Seal one fuel cell between two foil plates, 420 x 150 mm, whose ribs hold them 1.2 apart. The membrane, 266 x 127.5, comes in a 0.2 film frame that reaches nearly to the plates' edge.

Sizes in mm from the middle, u/v. Passages: air 31 x 48 at 186.5/44, coolant 25 x 40 at 189.5/-8, hydrogen 31 x 24 at 186.5/-48, and half a turn on about 0/4. Air enters the field on one face, hydrogen on the other, each over its passage's height. Coolant tunnels raise the plates beside the coolant passages, from u 157 to 171.5 on the air face and from 169.5 outward on the other. No seal may cross them. On the hydrogen face a dam 1.5 wide runs from the membrane out to u 164.9 at v -16, with a twin half a turn on. The two send the hydrogen along the field three times, so it must not slip round their ends.

Pressures reach 1.7 bar. The seals may take 6 kN.

At -210/-32 the plates' sensing tabs, 10 high and 5 long, stand 1.4 apart and must not touch. A pick-up latches there, its hooks 14.2 apart and 3.4 out. 300,000 a year.

Loose, limp gaskets would be hard to place, so soft silicone is moulded onto both faces of the film and round its edge.

Only narrow lips seal. They make the gasket 1.6 mm thick in the 1.2 mm gap, a squeeze of 25%. The body is 1.1 mm, thinner than the gap. I estimate 3.9 N/mm over 1.45 m of lip, or 5.7 kN; to be tested.

Each lip is 1.8 mm wide at its foot and stands in a groove 3.8 mm wide, so the rubber can spread. On each face two 3 mm bridges block the groove inside the lip, or gas would run along it past the field. Alone, they are not enough on the hydrogen face: the groove, 1 mm wide beside the lip, would lead round the end of each dam, and hydrogen could skip two of its three runs. So that face has two more 3 mm bridges, from u 165.6 to the lip at v -16, and half a turn on.

Beside the coolant passages the lip is at u 173.5 on the air face and 167.5 on the other, clear of the tunnels. Where a gas enters, its face of the film is bare.

Two tongues, 7 mm long, keep the sensing tabs apart. The 4.5 mm between them is for the contacts, and the hooks catch behind their barbs.

CAD program (FreeCAD, mm):

```python
"""Cell gasket. It is moulded onto both faces of the membrane's film and round its edge; +z faces the cathode plate."""

import math

import FreeCAD as App
import Part
from FreeCAD import Vector

CELL_W = 420
CELL_H = 150
CELL_R = 8
FLANK = 35
MEA_T, FILM_T = 0.4, 0.2  # the clamped electrodes, and the film that frames them
FIELD_V = 4  # field and passages lie this far above the middle, so that their floor drains into the air outlet
LANDS = 51
LAND_PITCH = 2.5
ACTIVE_L, ACTIVE_H = 266, LANDS * LAND_PITCH
HEADER_OUT, HEADER_R = 202, 3
HEADERS = {"air": (40, 31, 48), "coolant": (-12, 25, 40), "hydrogen": (-52, 31, 24)}  # v in the field, width and height at +u; half a turn gives those at -u
DAM_V = -20  # v in the field; the anode plate's two dams press into the gasket, and send the hydrogen along the field three times
CELL_GASKET_T, LIP_SKIN, LIP_H, LIP_W = 1.1, 0.2, 0.5, 1.8  # 45 Shore A; 1.6 over the lips, squeezed by 25% with 3.9 N a mm; the lands and vanes set the gap
LIP_GROOVE_W, LIP_BRIDGE = 3.8, 3  # each lip stands free in a groove, and fills 77% of it; two bridges keep the gas from running along it round the field, and two more keep the hydrogen from running round its dams
LIP_V, LIP_OUT, LIP_IN, LIP_COOLANT, LIP_CROSS = 67, 205, 167.5, 173.5, (-36, 12)
FIELD_L, FIELD_H, FILM_WRAP = 329, 128, 1.5  # the gasket's window, and its rubber round the film's edge
SENSE_TAB_V = -32
TONGUE_L, TONGUE_GAP, TONGUE_V, TONGUE_NECK, TONGUE_BARB = 7, 4.5, 7, 3.5, 0.6  # the gasket's two tongues keep the tabs apart


def outline(u, v, width, height, z, r=0):
    """A rectangle's wire round u, v at height z, with corners of radius r."""
    a, b = width / 2 - r, height / 2 - r
    corners = [Vector(u + a, v + b, z), Vector(u - a, v + b, z), Vector(u - a, v - b, z), Vector(u + a, v - b, z)]
    if not r:
        return Part.makePolygon(corners + corners[:1])
    arcs = [Part.makeCircle(r, c, Vector(0, 0, 1), 90 * i, 90 * i + 90) for i, c in enumerate(corners)]
    edges = []
    for arc, following in zip(arcs, arcs[1:] + arcs[:1]):
        edges += [arc, Part.makeLine(arc.Vertexes[-1].Point, following.Vertexes[0].Point)]
    return Part.Wire(edges)


def block(u, v, width, height, z, depth, r=0, inset=0):
    """A rectangular block from z on, whose far end is smaller by the inset all round."""
    base = outline(u, v, width, height, z, r)
    if not inset:
        return Part.Face(base).extrude(Vector(0, 0, depth))
    end = outline(u, v, width - 2 * inset, height - 2 * inset, z + depth, r - inset)
    return Part.makeLoft([base, end], True, True)


def passages():
    """u, v, width and height of the six openings that line up to form the supply and return passages."""
    return [(end * (HEADER_OUT - width / 2), FIELD_V + end * v, width, height) for end in (1, -1) for v, width, height in HEADERS.values()]


def header_holes(thickness):
    return [block(*passage, -thickness / 2, thickness, HEADER_R) for passage in passages()]


def at_both_ends(features):
    """Features at +u, given from the middle of the field, and their twins half a turn on."""
    return [(end * u, FIELD_V + end * v, *sizes) for end in (1, -1) for u, v, *sizes in features]


def lip_track(width, corner, z, depth, taper=0):
    """The track of the seal lips: round the field, round each of the six passages, and a second bar before the coolant's."""
    edges = (-LIP_V, *LIP_CROSS, LIP_V)
    rooms = [(LIP_IN, LIP_OUT, *edges[:2]), (LIP_IN, LIP_COOLANT, *LIP_CROSS), (LIP_COOLANT, LIP_OUT, *LIP_CROSS), (LIP_IN, LIP_OUT, *edges[2:])]
    inset = abs(depth) * math.tan(math.radians(taper))
    track = block(0, FIELD_V, 2 * LIP_OUT + width, 2 * LIP_V + width, z, depth, HEADER_R + (LIP_W + width) / 2, inset)
    openings = [(0, FIELD_V, 2 * LIP_IN - width, 2 * LIP_V - width)]
    openings += at_both_ends([((inner + outer) / 2, (low + high) / 2, outer - inner - width, high - low - width) for inner, outer, low, high in rooms])
    return track.cut([block(*opening, z, depth, corner, -inset) for opening in openings])


def lip_groove(gas, z, depth):
    bridges = [block(0, FIELD_V, LIP_BRIDGE, 2 * LIP_V, z, depth)]
    if gas == "hydrogen":  # from the end of each dam to the lip
        dam_ends = at_both_ends([(LIP_IN - LIP_GROOVE_W / 2, DAM_V, LIP_GROOVE_W, LIP_BRIDGE)])
        bridges += [block(*dam_end, z, depth) for dam_end in dam_ends]
    return lip_track(LIP_GROOVE_W, 0, z, depth).cut(bridges)


def cell_frame(inset, thickness):
    """The outline of the gasket, or so far inside it that of the film. Both fill the two tongues, behind whose barbs the pick-up latches."""
    inner, tip = TONGUE_GAP / 2, TONGUE_V + TONGUE_BARB
    tongue = [(inset, inner), (inset, TONGUE_V), (-TONGUE_NECK, TONGUE_V), (-TONGUE_NECK, tip), (-TONGUE_NECK - 1, tip), (-TONGUE_L, TONGUE_V - TONGUE_BARB), (-TONGUE_L, inner)]
    tongues = []
    for hand in (1, -1):
        points = [Vector(u - CELL_W / 2, SENSE_TAB_V + hand * v, -thickness / 2) for u, v in tongue]
        tongues.append(Part.Face(Part.makePolygon(points + points[:1])).extrude(Vector(0, 0, thickness)))
    frame = block(0, 0, CELL_W - 2 * inset, CELL_H - 2 * inset, -thickness / 2, thickness, CELL_R - inset)
    return frame.fuse(tongues).removeSplitter().cut(header_holes(thickness))


def make_membrane_electrode_assembly():
    """Coated membrane between two carbon paper diffusion layers, at its clamped thickness. Its frame of PEN film runs under every lip and round the passages."""
    film = cell_frame(FILM_WRAP, FILM_T)
    return film.fuse(block(0, FIELD_V, ACTIVE_L, ACTIVE_H, -MEA_T / 2, MEA_T))


coolant_v, _, coolant_h = HEADERS["coolant"]
field, passage, foot = ACTIVE_L / 2, HEADER_OUT - 2 * HEADER_R, (LIP_W + 1) / 2
gasket = cell_frame(0, CELL_GASKET_T)
gasket = gasket.cut(block(0, FIELD_V, FIELD_L, FIELD_H, -CELL_GASKET_T / 2, CELL_GASKET_T))
for gas, side, bare in (("air", 1, (field, LIP_COOLANT - foot)), ("hydrogen", -1, (LIP_IN + foot, passage))):
    floor = side * (FILM_T / 2 + LIP_SKIN)
    gasket = gasket.cut(lip_groove(gas, floor, side * LIP_H))
    gasket = gasket.fuse(lip_track(LIP_W, LIP_W / 2, floor, side * LIP_H, FLANK)).removeSplitter()
    # The film is bare at the two gates of this face's gas, and over the plate's coolant tunnels
    gate_v, _, gate_h = HEADERS[gas]
    gates = [((inner + outer) / 2, v, outer - inner, height) for (inner, outer), v, height in (((field, passage), gate_v, gate_h), (bare, coolant_v, coolant_h))]
    gasket = gasket.cut([block(*gate, side * FILM_T / 2, side * CELL_GASKET_T) for gate in at_both_ends(gates)])
gasket = gasket.cut(make_membrane_electrode_assembly())

result = gasket.removeSplitter()
Part.show(result)
```
